Borrowers must not reach an airboat's propeller tips from the side or from above; air has to pass freely fore and aft. Datum: bow, centreline, hull bottom; x aft, z up. The propeller is 305 mm across, its axis at z 270, its hub from x 804 to 814. Two upright plates at y ±60 to ±62 each have a slot from x 741 to 849 and z 450 to 458, which can steady the guard. At each flank two brackets stand at x 752 and 832. Their outer faces start at y ±210, z 129.7 and rise leaning 21 degrees outward. Each has an M3 hole 8 mm up the slope. The whole must stay within 520 mm of width and below z 560. It sees sun, mud, herbicide and knocks in the van. 100 a year.

The slots and the leaning brackets suit one continuous band over the propeller. I cut it flat from 4 mm polycarbonate, which bends under a knock where acrylic would crack, and which needs no mould. The sheet must be a grade with UV protection on both faces, as bare polycarbonate yellows and turns brittle in the sun.

Its outer radius is 236 mm about z 230, so it is 472 mm wide and its top is at z 466. The tips come nearest at the crown: 232 - 40 - 152.5 = 39.5 mm. The band is 96 mm wide, from x 746 to 842, and so covers the hub's width with 58 mm ahead and 28 mm behind.

The arc runs 21 degrees below the horizontal on each side. There it goes over into straight ends of 17 mm, which lie flat on the brackets, with two 3.2 mm holes in each.

It is bent warm over a drum. Forced round cold, its skin would stay strained by 2 / 234 = 0.9%, and polycarbonate under lasting stress can craze in contact with chemicals.

A band of 2 mm is too soft to keep a leaning hand off the blades. It can slide in the slots, so a push on one flank bulges out the other. With EI = 2350 x 96 x 2³ / 12 = 150,000 N mm², a push midway between bracket and slot moves it by roughly 0.015 x 233³ / 150,000 = 1.3 mm per newton, and about 50 N takes it the 64 mm to the tips. At 4 mm it is eight times as stiff, and 100 N moves it by some 16 mm.

The thicker band doesn't fit the slots as they are: at y 60 its outer face is at z 230 + √(236² - 60²) = 458.2, and they end at 458. I ask the plates' designer to open them up to z 460, and the brackets' designer to make the screws that hold the band 2 mm longer, M3 x 12. Its inner radius of 232 mm suits the brackets as they stand.

The part in build123d (millimetres):

```python
"""Guard. One strip round the propeller, which stays open fore and aft; its ends are straight. Its axis is z, its crown at +y.
The origin lies at the boat's x 746, y 0, z 230; here x runs to starboard, y up and z aft."""

import math
from build123d import *

M3_CLEAR = 3.2
HULL_W = 420
GUARD_X = (746, 842)
GUARD_R = 236
GUARD_T = 4  # at 2, a hand's push would bend it to the blades
GUARD_LEAN = 21
BRACKET_X = (752, 832)
BRACKET_HOLES = (7, 8)
KNEE_RUN = ((GUARD_R - GUARD_T) * math.cos(math.radians(GUARD_LEAN)) - HULL_W / 2) / math.sin(math.radians(GUARD_LEAN))
GUARD_LEG = KNEE_RUN - 1  # the straight end of the guard
SIDES = (-1, 1)  # port, starboard


def bore(at, along, d, depth, mode=Mode.SUBTRACT):
    """Inside a part: a round hole, or a round boss, from a point along a direction."""
    add(Solid.make_cylinder(d / 2, depth, Plane(at, z_dir=along)), mode=mode)


r, lean = GUARD_R - GUARD_T / 2, math.radians(GUARD_LEAN)
width, hole = GUARD_X[1] - GUARD_X[0], KNEE_RUN - BRACKET_HOLES[1]
outward = [Vector(side * math.cos(lean), -math.sin(lean)) for side in SIDES]
down = [Vector(-side * math.sin(lean), -math.cos(lean)) for side in SIDES]
with BuildPart() as guard:
    with BuildSketch():
        with BuildLine():
            CenterArc((0, 0), r, -GUARD_LEAN, 180 + 2 * GUARD_LEAN)
            for out, way in zip(outward, down):
                Line(out * r, out * r + way * GUARD_LEG)
        trace(line_width=GUARD_T)
    extrude(amount=width, dir=(0, 0, 1))
    for out, way in zip(outward, down):
        for x in BRACKET_X:
            bore(out * (r - GUARD_T) + way * hole + Vector(0, 0, x - GUARD_X[0]), out, M3_CLEAR, 2 * GUARD_T)

result = guard.part
```
